- The end fitting of a hydraulic cylinder that angles a dozer blade. The same piece should serve both ends.
- Its pin is 24.9 mm in diameter, with 0.1 mm of play, and swivels in the eye.
- It sits between two lugs, 27.7 mm apart at the tighter end. The nearest wall behind the pin is 42 mm from its axis.
- At one end it is welded to the flat base of the cylinder, 60 mm across. At the other it is welded to a 30 mm rod, bevelled at its tip. Both carry a centring spigot, 7.9 mm in diameter and 4 mm long.
- The weld faces stand 38 mm from the pin's axis.
- Pull or push: 60 kN at worst, when the blade hits a kerb.
- 800 a year. Outdoors, greased through the pin.

With four in every blade, one eye for both ends makes batches worth setting up. It is milled from S355 block, a steel that welds readily to the base and the rod.

It is 26 mm thick, which leaves 1.7 mm in the tighter pair of lugs. The head is 50 mm across round a 25 mm bore, so it turns clear of the wall at 42 mm. Beside the bore, after the outer edges are rounded by 8 mm, about 595 mm² is left. At 60 kN that is roughly 100 MPa, and the pin bears at 92 MPa.

The sides run straight back to a flat, 50 × 26 mm with rounded corners, which takes either weld. An 8 mm hole in its middle, 5 mm deep, fits over the spigot with 0.1 mm of play. It puts the eye on the cylinder's axis before welding, and the extra depth lets the faces touch.

The part in CadQuery (millimetres):

```python
"""Eye."""

import cadquery as cq

PIN_D = 25
EYE_D, EYE_T, EYE_L, EYE_R = 50, 26, 38, 8
PILOT_D = 8
PILOT_DEPTH = 5

result = (
    cq.Workplane("XY")
    .moveTo(0, -EYE_D / 2)
    .lineTo(EYE_L, -EYE_D / 2)
    .lineTo(EYE_L, EYE_D / 2)
    .lineTo(0, EYE_D / 2)
    .threePointArc((-EYE_D / 2, 0), (0, -EYE_D / 2))
    .close()
    .extrude(EYE_T / 2, both=True)
    .edges("not(|Z or >X)")
    .fillet(EYE_R)
    .faces(">Z")
    .workplane(origin=(0, 0, 0))
    .hole(PIN_D)
    .faces(">X")
    .workplane(origin=(EYE_L, 0, 0))
    .hole(PILOT_D, PILOT_DEPTH)
)
```
